Dust falls into the gap between an actuator's sliding block and the rail wall beside it. One cover on each side must close that gap from above and travel with the block.

Datum: middle of the block's length; x from the centre plane, z from the rail's underside.

- Rail wall: inner face at x 17.5, top at z 21. No rubbing is wanted.
- Block: a ledge at z 21.1, with an upright face at x 15.5 above it. The load plate lies at z 26.
- The carriage is 62.6 mm long over its seals, all of it to be covered.
- End caps start at y ±23.7. Each has a slot from 1.5 to 2.9 mm behind that face, x 12.3 to 13.5, up to z 23.4, open towards the cover along z 21.1 to 22.2. Between the face and the slot, the cap is open from x 12.3 outwards over z 21.1 to 23.4, so a hook can enter there and slide on into the slot.
- No screws: there is no room for heads.
- 10,000 a year, indoors.

A light strip with hooks is all this takes, moulded in acetal, which slides harmlessly if it ever touches the rail.

The strip is 1 mm thick and 62.6 mm long, the full carriage. It lies on the block's ledge at z 21.1, so it passes 0.1 mm above the wall. It reaches from x 15.6 to x 20 and overlaps the wall by 2.5 mm, which makes the way in for dust long and narrow. The outer corners are rounded by 1.2 mm.

Near each end an ear 1.3 mm thick runs inward and turns up to z 23.3, with 0.1 mm of play in the end cap's slot. The upturned hook stops the strip from pulling out sideways, and the two caps trap it lengthwise, so it needs no screws. Underside and ears lie flat on one plane, where the mould parts.

CAD program (CadQuery, mm):

```python
"""Side seal. Covers the gap between block and rail from above."""

import cadquery as cq

BLOCK_L = 47.4
BLOCK_TOP_W = 31
SHOULDER_Z = 21.1
CAP_T = 6
PLATE_T = 0.6
SEAL_T = 1
SIDE_SEAL_X, SIDE_SEAL_T, SIDE_SEAL_R = 20, 1, 1.2
EAR_Y, EAR_L, HOOK_X, HOOK_H = 1.5, 1.3, 12.4, 2.2
MOULDED_PLAY = 0.1
CAP_FACE = BLOCK_L / 2 + CAP_T
CARRIAGE_L = 2 * (CAP_FACE + PLATE_T + SEAL_T)
SIDES = (-1, 1)


def across(y):
    """The plane square to the rail at y: its sketch reads (x, z), and its normal points to -y."""
    return cq.Workplane("XZ", origin=(0, y, 0))


def hook_section(play=0):
    """Corners (x, z) of the side seal's ear, which hooks into the end cap."""
    inner, outer, low, high = HOOK_X - play, HOOK_X + SIDE_SEAL_T + play, SHOULDER_Z, SHOULDER_Z + SIDE_SEAL_T + play
    top, edge = SHOULDER_Z + HOOK_H + play, BLOCK_TOP_W / 2 + MOULDED_PLAY
    return [(inner, low), (edge, low), (edge, high), (outer, high), (outer, top), (inner, top)]


inner = BLOCK_TOP_W / 2 + MOULDED_PLAY
seal = (
    cq.Workplane("XY", origin=(inner, 0, SHOULDER_Z))
    .box(SIDE_SEAL_X - inner, CARRIAGE_L, SIDE_SEAL_T, centered=(False, True, False))
    .edges("|Z and >X")
    .fillet(SIDE_SEAL_R)
)
for way in SIDES:
    ear = across(way * (BLOCK_L / 2 + EAR_Y)).polyline(hook_section()).close().extrude(-way * EAR_L)
    seal = seal.union(ear)

result = seal
```
